When the cart is dead, someone has to pull two handles at the rear to free its brakes for towing. I need the mount for those handles.

The handles are bought: T-shaped, 64 mm across, pull and turn to lock, each on an M12 threaded bush. They reach 53 mm out from their seat. People get at them through a window in the rear skirt, 160 wide x 110 mm high, centred on the cart and 250 mm above the floor. Nothing may stick out past the skirt, whose outer face is 65 mm behind the handles' seat. Below is a horizontal frame plate with its top at 108 mm. Allow a 300 N pull on each handle. Rain gets in. 60 a year.

An upright plate standing on the frame plate is enough. It is laser-cut from 7.94 mm S235, tapped, welded along its foot and painted.

The two M12 threads are 70 mm apart, at the height of the window's middle. With both T-bars level that leaves 6 mm between them and 13 mm to each side of the window. The bars end 12 mm inside the skirt's face.

The plate is 140 mm wide and 177 mm tall, with each thread's centre 35 mm from the edges beside and above it, and its upper corners rounded to 20 mm. Both handles pulled together give 600 N at 142 mm above the foot. That bends the plate to 58 MPa, so it needs no gusset.

CAD program (build123d, mm):

```python
"""Release bracket, drawn lying flat: x runs from the cart's middle, y is the height above the floor, and the handles seat on the face at z = 0."""

from build123d import *

T8 = 7.94
BEAM_Z = 92
RELEASE_X = 35
RELEASE_Z = 250
CUT, SIDES = Mode.SUBTRACT, (-1, 1)


def rect(x0, x1, y0, y1, mode=Mode.ADD, r=0):
    with Locations(((x0 + x1) / 2, (y0 + y1) / 2)):
        if r:
            RectangleRounded(abs(x1 - x0), abs(y1 - y0), r, mode=mode)
        else:
            Rectangle(abs(x1 - x0), abs(y1 - y0), mode=mode)


def pierce(d, points):
    with Locations(*points):
        Circle(d / 2, mode=CUT)


with BuildPart() as bracket:
    with BuildSketch() as outline:
        rect(-2 * RELEASE_X, 2 * RELEASE_X, BEAM_Z + 2 * T8, RELEASE_Z + RELEASE_X)
        fillet(outline.vertices().group_by(Axis.Y)[-1], 20)
        pierce(12, [(s * RELEASE_X, RELEASE_Z) for s in SIDES])
    extrude(amount=T8)

result = bracket.part
```
